On a seat tester, an arm reaches over the seat cushion to carry a pivot at the seat's H-point. Each side of the pivot sits in a 70 mm round hub whose bearing is at the outer end, beside the arm's outer plate. This inner rib, centred 51 mm from the arm's centreline, must keep the hub from tipping. Measured from the pivot axis, it joins a cross wall whose front face is 296 mm behind and which reaches from 55 to 214 mm above. The bearing load puts about 0.4 kN on the rib, in its own plane. Levers swing within 26 mm of the centreline. The cushion may rise to 30 mm above the axis from 190 mm rearward. Indoor use; 36 a year.

With only 0.4 kN to carry, strength is no issue: at the cross wall the stress is 400 × 296 / (12 × 169² / 6) = 2 MPa. What counts is holding the hub in line, so I make the rib a deep flat plate of 12 mm S235, laser-cut and welded.

Its front edge is an arc of 35 mm radius that wraps the hub over 100°, which locates the hub for welding and gives a long seam. From there the rib deepens to 169 mm and meets the cross wall over its full height. The lower edge rises to 42 mm above the axis at 185 mm rearward, so it passes over the cushion. At 51 mm from the centreline, its inner face is 45 mm out and clears the levers by 19 mm.

The model, in FreeCAD:

```python
"""Nose rib."""

import math
import FreeCAD as App
import Part
from FreeCAD import Vector


def ring(diameter, angles):
    return [Vector(diameter / 2 * math.cos(math.radians(a)), diameter / 2 * math.sin(math.radians(a)), 0) for a in angles]


PLATE_12 = 12
ARM_TOP = 224
ARM_KNEE = 213
BULKHEAD_X = 296
HUB_D = 70


def arm_nose():
    """Where the arm's upper and lower edges meet the hub."""
    return ring(HUB_D, (85, -15))


top, low = arm_nose()
hub_mid = ring(HUB_D, (35,))[0]

outline = Part.makePolygon([
    top,
    Vector(ARM_KNEE, ARM_TOP, 0),
    Vector(BULKHEAD_X, ARM_TOP, 0),
    Vector(BULKHEAD_X, 55, 0),
    Vector(185, 42, 0),
    low,
])
hub_arc = Part.Arc(low, hub_mid, top).toShape()
rib = Part.Face(Part.Wire(outline.Edges + [hub_arc])).extrude(Vector(0, 0, PLATE_12))

result = rib
Part.show(result)
```
